The housing of an upright mains outlet strip. All other pieces slide into it or hang on it. Sizes in mm from the front face, the centreline and the lower end.

- Length 897; room 70 wide, 50 deep.
- Front plates: faces 45.8 wide, flush with the front; flanges 50 wide and 2 thick start 1.8 behind it.
- Circuit board 58.2 wide, 1.6 thick, its front 29 deep.
- Insulating film 50 wide, 0.5 thick, lies inside the rear wall.
- End caps: four ST2.9 tapping screws each, at ±26.4, 7 and 34 deep.
- Two brackets, 54 wide and 2.5 thick, slide along the back; their 47 wide tongues step 1.5 rearwards. Dogs of 2.5 lock them at ±19, heights 22.5, 127.35, 769.65 and 874.5.
- M4 earth stud through the rear wall, on the centreline, height 847.5.
- Plugs pull and push with up to 60 N; a bracket takes 71 N.
- Sheds 6 W without a fan.
- 20,000 a year.

Nearly every neighbour slides in lengthwise, so one constant section can hold them. That calls for an extrusion: aluminium 6063-T6, sawn, drilled and powder coated, with the earth point and lock holes left bare.

The section is 62 × 44.4 mm with 1.6 mm sides and a 2 mm rear wall. At the front, 1.6 mm lips leave a mouth of 46.4, and the grooves behind them are 2.4 deep, so the 2 mm flanges have 0.4 of play. The board runs in 2.2 mm grooves.

The screw ports are 2.3 mm bores, each open to the inside through a slot. A closed bore that small would need a thin, weak mandrel in the die.

Behind the rear wall a channel 54.6 wide and 3.1 deep takes the brackets. Its 1.3 mm lips leave 48 open for the tongue and overlap the bracket by 3 mm a side, which carries the 71 N. Eight 2.8 mm holes receive the dogs.

CAD program (CadQuery, mm):

```python
"""Body."""

import cadquery as cq

LENGTH, WIDTH, DEPTH, CORNER = 902, 62, 44.4, 1
WALL, MOUTH, PLAY = 1.6, 46.4, 0.2
RIB, BACK, BACK_T = 1.5, 40, 2
PORT_D, PORT_X, PORT_YS, PORT_WALL = 2.3, 26.4, (7, 34), 1.7
CHANNEL_W, CHANNEL_MOUTH, CHANNEL_LIP, LINER_SLOT = 54.6, 48, 1.3, 1.2
CAP_T = 2.5
BODY_L = LENGTH - 2 * CAP_T
STUD_Z = 850
STUD_D = 4
FLANGE_T = 2
STEP = WALL + PLAY
PCB_T = 1.6
POWER_Y = 29
LOCK_XS = (-19, 19)
LOCK_Y = 10
LOCK_HOLE = 2.8
PEG_PITCH = 622.3
PEG_OUT = 35
PEG_ZS = [(LENGTH + s * PEG_PITCH) / 2 for s in (1, -1)]
LOCK_ZS = [PEG_ZS[0] + LOCK_Y, PEG_ZS[1] - LOCK_Y, LENGTH - PEG_OUT + LOCK_Y, PEG_OUT - LOCK_Y]  # pushed in; drawn out for bolting

side, mouth, port_r = WIDTH / 2, MOUTH / 2, PORT_D / 2 + PORT_WALL
groove, floor = STEP + FLANGE_T + PLAY, BACK - BACK_T
inner = side - WALL

# right half of the section, from the channel round the outside into the cavity
half = [
    (CHANNEL_W / 2, BACK),
    (CHANNEL_W / 2, DEPTH - CHANNEL_LIP),
    (CHANNEL_MOUTH / 2, DEPTH - CHANNEL_LIP),
    (CHANNEL_MOUTH / 2, DEPTH),
    (side, DEPTH),
    (side, 0),
    (mouth, 0),
    (mouth, WALL),
    (inner, WALL),
]
# front port behind the module groove; rib and rear port beside the board groove
for y0, y1 in ((groove, PORT_YS[0] + port_r), (POWER_Y - 0.3 - RIB, POWER_Y - 0.3)):
    half += [(inner, y0), (mouth, y0), (mouth, y1), (inner, y1)]
half += [
    (inner, POWER_Y + PCB_T + 0.3),
    (mouth, POWER_Y + PCB_T + 0.3),
    (mouth, floor - LINER_SLOT),
    (inner - 3.6, floor - LINER_SLOT),
    (inner - 3.6, floor),
]

body = (
    cq.Workplane("XY")
    .polyline(half + [(-x, y) for x, y in reversed(half)])
    .close()
    .extrude(BODY_L)
    .edges("|Z")
    .edges("<X or >X")
    .fillet(CORNER)
    .edges("|Z")
    .filter(lambda e: abs(e.Center().x) < side - CORNER - 0.1)
    .fillet(0.4)
)

# each pair of ports opens inwards through a slot 0.6 of the port's diameter high
slot_x, slot_h = PORT_X - PORT_D * 0.4, PORT_D * 0.3
for y in PORT_YS:
    ports = (
        cq.Workplane("XY")
        .moveTo(-slot_x, y - slot_h)
        .lineTo(slot_x, y - slot_h)
        .threePointArc((PORT_X + PORT_D / 2, y), (slot_x, y + slot_h))
        .lineTo(-slot_x, y + slot_h)
        .threePointArc((-PORT_X - PORT_D / 2, y), (-slot_x, y - slot_h))
        .close()
        .extrude(BODY_L)
    )
    body = body.cut(ports)

back = cq.Workplane("XZ", origin=(0, BACK, 0))
stud_hole = back.moveTo(0, STUD_Z - CAP_T).circle(STUD_D / 2).extrude(BACK_T)
lock_holes = (
    cq.Workplane("XZ", origin=(0, BACK, 0))
    .pushPoints([(x, z - CAP_T) for x in LOCK_XS for z in LOCK_ZS])
    .circle(LOCK_HOLE / 2)
    .extrude(BACK_T)
)

result = body.cut(stud_hole).cut(lock_holes)
```
